A log grapple's jaw is a row of steel plates threaded on cross members. This is the upper cross member, which brings the outer tines' load in to the arms that hang the jaw. Two jaws, one wide and one narrow, should use the same part: 1,000 a year.

Positions are from mid width:
- wide jaw: outer tine plates end at ±175 mm, arms at ±86 mm, lever plates at ±40 mm;
- narrow jaw: outermost plate faces at ±104 mm;
- all plates are S355, 6 or 8 mm thick, and are welded all round with 5 mm fillets;
- the smallest plate reaches only 27 mm from this part's axis.

Load: each outer tine presses 2.24 kN at its tip, 393 mm from the axis. Now and then one tine bites alone with three times that; a second cross member lower down then shares it.

The load is mostly twist: 2.24 kN x 0.393 m = 0.88 kNm between an outer tine and its arm. A round tube suits that, and it lets plates slide on and be welded all round. At 36 x 4.5 mm it keeps 68% of a solid bar's torsional stiffness with 44% of its steel. The shear is 880,000 x 18 / 112,700 = 141 MPa, against about 205 for S355.

36 mm is also about as large as the plates allow, since the smallest keeps some 9 mm of steel round its hole.

The length is 380 mm, which leaves 15 mm outside the wide jaw's last plates for the fillet. On the narrow jaw the ends stick out, the price of one part for both. Tube is sawn to length and its outer edges are chamfered 0.5 mm.

A tine biting alone would take this tube past yield without the second member's help. That is its weak spot.

The model, in FreeCAD:

```python
"""Upper tube."""

import FreeCAD as App
import Part
from FreeCAD import Vector

EDGE = 0.5
UPPER_D = 36
TUBE_L, TUBE_WALL = 380, 4.5


def section(*points):
    """The half section of a turned piece, through points (diameter, z)."""
    corners = [Vector(d / 2, 0, z) for d, z in points]
    return Part.Face(Part.makePolygon(corners + corners[:1]))


d = UPPER_D

bore = d - 2 * TUBE_WALL
profile = section(
    (bore, -TUBE_L / 2),
    (d - 2 * EDGE, -TUBE_L / 2),
    (d, -TUBE_L / 2 + EDGE),
    (d, TUBE_L / 2 - EDGE),
    (d - 2 * EDGE, TUBE_L / 2),
    (bore, TUBE_L / 2),
)
tube = profile.revolve(Vector(0, 0, 0), Vector(0, 0, 1), 360)

result = tube
Part.show(result)
```
